- Connects a lead to the flat face of a piezo ring in a 40 kHz transducer.
- Two per transducer, 800 a year.
- Clamped between flat faces of 25 mm outside and 10 mm inside diameter, with 14.4 kN. The ceramic cracks if it is loaded at points.
- A 9.9 mm insulating sleeve passes through the middle and centres it.
- Lead: stranded, 0.25 mm², soldered on. It arrives parallel to the axis, 13.9 mm from it.
- Housing wall: 18.5 mm from the axis, earthed. This part may be at 1,000 V RMS.
- Current: 0.6 A at most.
- The shop's laser cuts no sheet thinner than 0.3 mm.

A thin, flat disc costs the vibration least, so I take the thinnest sheet that the laser allows, 0.3 mm. Phosphor bronze conducts well enough, solders easily and is springy enough to stand the shaking of the tab.

The disc covers the whole ring, 25 mm outside and 10 mm inside, so the squeeze is even. It is deburred after cutting, because a burr would press on the ceramic at a point.

One tab, 3 mm wide, carries a 1.4 mm eye at 13.9 mm from the axis. The eye's edge is 0.7 mm outside the ring, so the solder stays off the clamped face. The tab's round end reaches 15.4 mm and keeps 3.1 mm from the housing. Beside the eye 0.48 mm² of metal is left, which carries 0.6 A at 1.25 A/mm².

The part in OpenSCAD (millimetres):

```openscad
// Electrode.

$fn = 96;

PIEZO_D = 25;
PIEZO_BORE = 10;
ELECTRODE_T = 0.3;
TAB_W = 3;
TAB_EYE = 1.4;
TAB_EYE_R = 13.9;

module electrode() {
    linear_extrude(ELECTRODE_T)
        difference() {
            union() {
                circle(d = PIEZO_D);
                translate([-TAB_W / 2, 0])
                    square([TAB_W, TAB_EYE_R]);
                translate([0, TAB_EYE_R])
                    circle(d = TAB_W);
            }
            translate([0, TAB_EYE_R])
                circle(d = TAB_EYE);
            circle(d = PIEZO_BORE);
        }
}

electrode();
```
